- Rear half of the floor-length dress that covers a serving robot's base. Heights are from the floor, the rest from the wheel axle.
- Front half: meets it on the upright plane 18 behind the axle. Half widths there are 276 at height 200, 238 at 400, 182 at 650, 142 at 800, and 104 from 918 up.
- A steel ring inside, 78 to 84 high, holds both halves.
- Rear casters sweep 42 mm round points 186 behind and 160 out.
- The torso overlaps the top from 918 up. Two 8 mm sleeves cross the skirt at height 936, 68 behind and 87 out to either side, and it must be able to shift 3 mm round them.
- Technicians must reach, from behind: a battery pack 274 wide, at 78 to 256, which slides out; electrics at 277 to 472; mast screws at 745 and 825, with a cable plug above.
- A charging socket with a 16 mm barrel, low down.
- Chair knocks, mop water, daily wiping.
- 300 a year.

Three separate jobs call for three openings, because one tall opening would leave the shell slack. The lowest is 330 × 184 mm, from 76 to 260 high, so the battery pack passes between its cover's tabs. The next, 280 × 184, shows the electrics. A narrow one of 120 × 190 reaches mast screws and plug. The bridge between the lower two is only 22 mm high, so it relies on the closed covers.

At 300 a year a one-sided forming tool suits a shell 920 mm high. I vacuum form it in ABS with a 4 mm wall and 1.5° of draft, pulled straight backward. The openings are routed along the same direction.

The sleeves' holes are 16 mm, which leaves 4 mm all round. Twelve countersunk M3 holes place the tabs that the covers screw into. The socket's hole is 16.25 mm. The hem ends 30 mm above the floor. The outside is painted.

CAD program (build123d, mm):

```python
"""Skirt rear. It lies on its parting plane, z = 0, which is 18 behind the axle: x is the height from the floor, y points to the robot's left and z backward.
In the robot's frame, which the screws' seats use, x points backward from the axle, y to the right and z up."""

import functools
import math
from bisect import bisect
from itertools import accumulate
from build123d import *

SIDES = (-1, 1)                                    # left, right
CLEAR = {3: 3.4, 4: 4.5, 5: 5.5, 6: 6.6, 8: 9}     # ISO 273 clearance holes
SINK = {3: 6.8, 8: 18}                             # countersinks for ISO 10642
BOND, SEAM = 0.1, 0.18                             # glue lines: of fitted pieces, and between sawn rims
PANEL_PLAY = 0.25
SEAM_X = 18                    # front and rear halves part on this plane
HEM_Z = 30
SKIRT_TOP = 950
SKIRT_WALL, WALL = 4, 3
FINGERTIP = 0.85               # share of the wall at the hand's blunt end
DRAFT, RISER = 1.5, 5          # the forming tools reach RISER under the parting
SKIRT = ((0, 299, -253, 262, 3.0, 2.6), (200, 276, -234, 243, 3.0, 2.6), (400, 238, -198, 217, 3.0, 2.5), (525, 211, -163, 198, 2.9, 2.5),
         (650, 182, -121, 175, 2.7, 2.4), (800, 142, -80, 136, 2.5, 2.3), (870, 118, -62, 114, 2.3, 2.3), (918, 104, -51, 104, 2.3, 2.3),
         (980, 104, -51, 104, 2.3, 2.3))       # its neck stands 4 inside the belt
BELT = ((905, 111, -58, 111, 2.3, 2.3), (940, 111, -58, 111, 2.3, 2.3), (962, 111, -58, 111, 2.3, 2.3), (973, 108, -55, 108, 2.3, 2.3),
        (986, 98, -45, 98, 2.3, 2.3))
TORSO = ((948, 102, -47, 103, 2.3, 2.3), (985, 108, -65, 107, 2.4, 2.4), (1025, 124, -96, 111, 2.6, 2.8), (1075, 145, -126, 113, 2.8, 3.2),
         (1130, 158, -142, 115, 2.8, 3.8), (1190, 160, -129, 117, 2.7, 4.0), (1240, 160, -92, 112, 2.7, 3.8), (1268, 158, -64, 99, 2.7, 3.4),
         (1282, 146, -51, 88, 2.6, 2.8), (1288, 112, -46, 82, 2.3, 2.3), (1296, 78, -41, 77, 2.1, 2.1), (1308, 60, -38, 74, 2.1, 2.1),
         (1320, 56, -37, 73, 2.15, 2.15), (1370, 56, -37, 73, 2.15, 2.15))
HEAD = ((1310, 56, -37, 73, 2.15, 2.15), (1350, 56, -37, 73, 2.15, 2.15), (1363, 60, -45, 75, 2.15, 2.15), (1380, 81, -70, 86, 2.3, 2.1),
        (1410, 107, -99, 114, 2.5, 2), (1460, 129, -129, 145, 2.65, 2), (1520, 137, -138, 160, 2.65, 2), (1580, 128, -125, 154, 2.6, 2),
        (1625, 102, -91, 124, 2.3, 2), (1654, 63, -49, 84, 2, 2), (1666, 32, -14, 50, 2, 2), (1669, 12, 9, 27, 2, 2))
ARM = ((11, 1274, 35, 1274, 8, 2, 48, 4), (-7, 1267, 53, 1267, 21, 2, 51, 4), (-26, 1246, 72, 1246, 36, 2.1, 54, 4), (-37, 1200, 83, 1200, 45, 2.2, 55, 4),
       (-31, 1135, 79, 1135, 45, 2.2, 48, 3.5), (-22, 1070, 75, 1070, 44, 2.2, 38, 2.6), (-17, 1010, 71, 1005, 43, 2.2, 37, 2.2),
       (-18, 977, 67, 945, 42, 2.2, 37, 2.2), (-25, 962, 52, 892, 41, 2.2, 37, 2.2), (-40, 953, 0, 875, 40, 2.2, 36, 2.2),
       (-75, 947, -70, 876, 37, 2.2, 35, 2.2), (-130, 942, -130, 882, 33, 2.2, 33, 2.2), (-180, 941, -180, 888, 31, 2.3, 31, 2.3),
       (-235, 942, -235, 891, 36, 2.5, 36, 2.5), (-280, 942, -280, 894, 36, 2.5, 36, 2.5), (-308, 937, -308, 903, 27, 2.3, 27, 2.3),
       (-323, 929, -323, 913, 10, 2, 10, 2))
SECTIONS = {SKIRT: 40, BELT: 9, TORSO: 64, HEAD: 64, ARM: 56}
HATCHES = {"battery": (168, 184, 330, 24, 148), "lower": (374, 184, 280, 24, 100), "upper": (785, 190, 120, 22, 34), "back": (1125, 186, 216, 24, 70)}
SKIRT_HATCHES = ("battery", "lower", "upper")
HATCH_EDGE = 9
TAB = (32, 12, 5)
TAB_SCREW = 17                 # so far from the hatch's screw an M3 through the shell places each tab, and keeps its bond from peeling
BACK_CORNER, BACK_TAB_Y = 36, 18                   # the back cover's lower corners and tabs keep off the torso's taper
SOCKET_AT = (205, 112)
SOCKET_D = 16
WAIST_SCREW_Z = 936
SCREW_ANGLES = (180, 60, -60)
SLEEVE_L = 15
SKIRT_HOLE, WAIST_GAP = 16, 3.8                # the skirt floats between belt and waist plate, and 4 round the sleeves


def grid(centre, across, along):
    return [(centre[0] + a * across / 2, centre[1] + b * along / 2) for a in SIDES for b in SIDES]


def block(x, y, z, mode=Mode.ADD):
    """A box between the given ends."""
    with Locations((min(x), min(y), min(z))):
        Box(abs(x[1] - x[0]), abs(y[1] - y[0]), abs(z[1] - z[0]), align=Align.MIN, mode=mode)


def span(size, middle=0):
    return middle - size / 2, middle + size / 2


def rod(d, start, way, length, mode=Mode.ADD):
    add(Solid.make_cylinder(d / 2, length, Plane(start, z_dir=way)), mode=mode)


def bore(d, start, way, length):
    rod(d, start, way, length, Mode.SUBTRACT)


def turned(profile, mode=Mode.ADD):
    """Revolves (diameter, z) points about the z axis."""
    with BuildSketch(Plane.XZ) as section:
        Polygon(*[(d / 2, z) for d, z in profile], align=None)
    revolve(section.sketch.faces(), Axis.Z, mode=mode)


def rounded(points):
    """A polygon of (x, y, corner radius) points."""
    with BuildSketch() as shape:
        Polygon(*[p[:2] for p in points], align=None)
        for x, y, r in points:
            if r:
                fillet(shape.vertices().sort_by_distance((x, y, 0))[0], r)
    return shape.sketch


def fair(rows, count):
    """So many rows at even steps on a smooth curve through the given ones."""
    steps = [math.dist(a[:5], b[:5]) for a, b in zip(rows, rows[1:])]
    rates = [[(v - u) / h for u, v in zip(a, b)] for a, b, h in zip(rows, rows[1:], steps)]
    slopes = [rates[0], *([(p * k + q * h) / (h + k) if p and q else 0 for p, q in zip(a, b)] for a, b, h, k in zip(rates, rates[1:], steps, steps[1:])), rates[-1]]
    run, out = [0, *accumulate(steps)], []
    for i in range(count):
        s = run[-1] * i / (count - 1)
        k = min(bisect(run, s), len(steps)) - 1
        t, h = (s - run[k]) / steps[k], steps[k]
        out.append([(1 + 2 * t) * (1 - t) ** 2 * a + t * (1 - t) ** 2 * h * p + t * t * (3 - 2 * t) * b + t * t * (t - 1) * h * q
                    for a, b, p, q in zip(rows[k], rows[k + 1], slopes[k], slopes[k + 1])])
    return out


def arch(ax, ay, bx, by, high, full, count=16, fine=240):
    """Evenly spaced points of a drafted arch from a to b, high over the parting plane."""
    half, high = math.hypot(ax - bx, ay - by) / 2, high + RISER
    lean = min(math.tan(math.radians(DRAFT)) * high / half, 0.3)
    curve = []
    for k in range(fine + 1):
        across, rise = math.cos(k * math.pi / fine), math.sin(k * math.pi / fine) ** (2 / full) if 0 < k < fine else 0
        curve.append((math.copysign(abs(across) ** (2 / full), across) * (1 - lean * rise), high * rise))
    run = [0, *accumulate(math.hypot((b[0] - a[0]) * half, b[1] - a[1]) for a, b in zip(curve, curve[1:]))]
    points = []
    for k in range(count + 1):
        i = min(bisect(run, s := run[-1] * k / count), fine) - 1
        u, z = (a + (b - a) * (s - run[i]) / (run[i + 1] - run[i]) for a, b in zip(curve[i], curve[i + 1]))
        points.append(Vector((ax + bx + u * (ax - bx)) / 2, (ay + by + u * (ay - by)) / 2, z - RISER))
    return points


def arches(rows, half):
    """The arches of one half of a body: "front" or "rear", or an arm's "outer" or "inner" with the sign of its y."""
    if rows is ARM:
        which, sign = half
        rows = [(r[0], sign * r[1], r[2], sign * r[3], *(r[4:6] if which == "outer" else r[6:8])) for r in fair(rows, SECTIONS[rows])]
    else:
        rows = [(z, w, z, -w, *((SEAM_X - front, n) if half == "front" else (rear - SEAM_X, m))) for z, w, front, rear, n, m in fair(rows, SECTIONS[rows])]
    return [arch(*row) for row in rows]


@functools.cache
def hull(rows, half, inset=0):
    """Half a body, lofted over its parting plane z = 0. With inset: the room inside a wall so thick, which is also the forming tool."""
    net, wires = arches(rows, half), []
    for i, line in enumerate(net):
        before, after, last = net[max(i - 1, 0)], net[min(i + 1, len(net) - 1)], len(line) - 1
        normals = [(after[j] - before[j]).cross(line[min(j + 1, last)] - line[max(j - 1, 0)]) for j in range(last + 1)]
        normals = [Vector(n.X, n.Y, n.Z * (0 < j < last)).normalized() for j, n in enumerate(normals)]
        outward = math.copysign(1, normals[0].dot(line[0] - line[-1]) + normals[last // 2].Z)
        line = [p - n * (outward * inset) for p, n in zip(line, normals)]
        if i in (0, len(net) - 1):          # flat ends
            corner, square = net[i][0], (net[i][-1] - net[i][0]).cross(Vector(0, 0, 1)).normalized()
            inward = square * math.copysign(1, square.dot(before[0] + after[0] - corner * 2))
            wall = inset * (FINGERTIP if rows is ARM and i else 1)
            line = [p + inward * (wall - (p - corner).dot(inward)) for p in line]
        wires.append(Wire([Edge.make_spline(line, parameters=list(range(last + 1))), Edge.make_line(line[-1], line[0])]))
    return Solid.make_loft(wires).split(Plane.XY.offset(1 - RISER if inset else SEAM / 2))


HALF = {"front": Plane((SEAM_X, 0, 0), x_dir=(0, 0, 1), z_dir=(-1, 0, 0)), "rear": Plane((SEAM_X, 0, 0), x_dir=(0, 0, 1), z_dir=(1, 0, 0))}


def skin_point(rows, start, way, inset=0):
    """Where a ray from inside the body leaves it, and the outward normal there."""
    half = "front" if Vector(start).X + way[0] < SEAM_X else "rear"
    plane = HALF[half]
    local = plane.to_local_coords(Vector(start))
    ray = Axis(local, plane.to_local_coords(Vector(start) + Vector(way)) - local)
    point, normal = max(hull(rows, half, inset).find_intersection_points(ray), key=lambda hit: (hit[0] - local).dot(ray.direction))
    return plane.from_local_coords(point), plane.from_local_coords(point + normal) - plane.from_local_coords(point)


def radial(angle):
    return math.cos(math.radians(angle)), math.sin(math.radians(angle)), 0


def pierce(half, seats, d, depth=14):
    """Holes in a half shell, under the seats of screws (planes in the robot's frame)."""
    for seat in seats:
        if (seat.origin.X < SEAM_X) == (half == "front"):
            start, end = (HALF[half].to_local_coords(seat.origin + seat.z_dir * k) for k in (2, -depth))
            bore(d, start, (end - start).normalized(), depth + 2)


def countersink(half, seats, d, depth=14):
    """Holes for countersunk screws in a half shell."""
    with BuildPart(mode=Mode.PRIVATE) as tool:
        turned([(0, 3), (SINK[d], 3), (SINK[d], 0), (CLEAR[d], (CLEAR[d] - SINK[d]) / 2), (CLEAR[d], -depth), (0, -depth)])
    for seat in seats:
        add(tool.part.moved(HALF[half].location.inverse() * seat.location), mode=Mode.SUBTRACT)


def through(shape, mode=Mode.SUBTRACT):
    """Cuts an outline along the pull."""
    extrude(shape, 400, dir=(0, 0, 1), mode=mode)


@functools.cache
def waist_seats():
    spots = [skin_point(SKIRT, (SEAM_X, 0, WAIST_SCREW_Z), radial(a)) for a in SCREW_ANGLES]
    return [Plane(p, z_dir=(n.X, n.Y, 0)).offset(SLEEVE_L - SKIRT_WALL - WAIST_GAP + BOND) for p, n in spots]


def hatch_skin(which):
    return (SKIRT, SKIRT_WALL) if which in SKIRT_HATCHES else (TORSO, WALL)


@functools.cache
def hatch_seats(which):
    """For each screw of a hatch its seat on the outside; x points along its tab, toward the shell."""
    (middle, high, _, _, half), (long, wide, _) = HATCHES[which], TAB
    seats = []
    for end in SIDES:
        for side in SIDES:
            y, z = side * (BACK_TAB_Y if (which, end) == ("back", -1) else half), middle + end * (high / 2 - HATCH_EDGE)
            (point, near), (heel, _), (toe, far) = (skin_point(hatch_skin(which)[0], (SEAM_X, y, z + end * k), (1, 0, 0)) for k in (0, -wide / 2, long - wide / 2))
            along, normal = (toe - heel).normalized(), near + far
            seats.append(Plane(point, x_dir=along, z_dir=normal - along * normal.dot(along)))
    return seats


@functools.cache
def tab_seats(which):
    """The faces of the countersunk screws that hold a hatch's tabs, just under the skin."""
    def seat_of(hatch_seat):
        rim = [hatch_seat.from_local_coords((x, y, -20)) for x, y in grid((TAB_SCREW, 0), SINK[3], SINK[3])]
        low = min(hatch_seat.to_local_coords(skin_point(hatch_skin(which)[0], p, tuple(hatch_seat.z_dir))[0]).Z for p in rim)
        return Plane(hatch_seat.location * Pos(TAB_SCREW, 0, low - BOND))

    return [seat_of(seat) for seat in hatch_seats(which)]


def back_seat(rows, y, z):
    point, normal = skin_point(rows, (SEAM_X, y, z), (1, 0, 0))
    return Plane(point, x_dir=Vector(0, 0, 1).cross(normal), z_dir=normal)


def hatch_outline(which, inset=0):
    middle, high, wide, corner, _ = HATCHES[which]
    (low, top), (left, right) = span(high - 2 * inset, middle), span(wide - 2 * inset)
    lower, upper = (BACK_CORNER if which == "back" else corner) - inset, corner - inset
    return rounded([(low, left, lower), (top, left, upper), (top, right, upper), (low, right, lower)])


def skirt_half(half):
    with BuildPart() as shell:
        add(hull(SKIRT, half))
        block((HEM_Z, SKIRT_TOP), span(700), span(700), Mode.INTERSECT)
        add(hull(SKIRT, half, SKIRT_WALL), mode=Mode.SUBTRACT)
        pierce(half, waist_seats(), SKIRT_HOLE)
    return shell.part


with BuildPart() as shell:
    add(skirt_half("rear"))
    for which in SKIRT_HATCHES:
        through(hatch_outline(which))
        countersink("rear", tab_seats(which), 3)
    pierce("rear", [back_seat(SKIRT, *SOCKET_AT)], SOCKET_D + PANEL_PLAY)

result = shell.part
```
